- Outer shell of the drum that backs the coarse abrasive belt in a calibrating sander. It presses the belt on the panel and drives it.
- Abrasive: cloth belt, grit 60, 650 mm wide and 1.5 mm thick. The drum's axis lies 96.5 mm above the finished panel's surface.
- Carried on a 44.45 mm shaft by a disc near each end; the discs are made to suit the shell's bore.
- Room: side plates 371 mm to either side of the middle.
- Speed 1,991 rpm, torque 51 N m.
- Load: 2,500 N up from the panel and 2,290 N up from the belt's tension, spread over the width.
- Panels up to 600 mm wide must come out within ±0.1 mm, without marks from the drum.
- Heat and fine dust collect between belt and drum.
- One a machine, 150 a year.

The drum cuts panels to thickness, so it must be hard, round and stiff.

- **Diameter:** 2 × (96.5 − 1.5) = 190 mm, which gives a belt speed of 19.8 m/s.
- **Length:** 660 mm, 5 mm past the belt at each side.
- **Wall:** 7.7 mm, and 6.1 mm under the grooves. With I = 1.41 × 10⁷ mm⁴ the shell bends by 5 × 4,790 × 634³ / (384 × 210,000 × I) = 0.005 mm between its discs, a small part of the 0.1 mm allowed.
- **Grooves:** 16, each 1.6 mm deep, let air cool the belt and clear the dust. They twist half a turn along the drum, so the line of contact always crosses about eight of them. Straight grooves would meet the panel over its whole width at once and mark it.
- **Making:** S355 tube, welded to its discs and shaft. Welding distorts it, so shell and journals are turned afterwards in one setting. It is then grooved, and balanced for 1,991 rpm.

CAD program (CadQuery, mm):

```python
"""Steel drum."""

import math
import cadquery as cq

DRUM_D, DRUM_HALF = 190, 330
DRUM_GROOVES, DRUM_TWIST, GROOVE_BALL, GROOVE_DEEP = 16, 180, 9.525, 1.6
GROOVE_R = (DRUM_D + GROOVE_BALL) / 2 - GROOVE_DEEP
STEEL_BORE = 174.625

section = (
    cq.Sketch()
    .circle(DRUM_D / 2)
    .parray(GROOVE_R, 0, 360, DRUM_GROOVES)
    .ellipse(
        GROOVE_BALL / 2,
        GROOVE_BALL / 2 * math.hypot(1, GROOVE_R * math.radians(DRUM_TWIST) / 2 / DRUM_HALF),
        mode="s",
    )
    .reset()
)

bore = cq.Workplane("YZ").circle(STEEL_BORE / 2).extrude(DRUM_HALF, both=True)

result = (
    cq.Workplane("YZ", origin=(-DRUM_HALF, 0, 0))
    .placeSketch(section)
    .twistExtrude(2 * DRUM_HALF, DRUM_TWIST)
    .cut(bore)
)
```
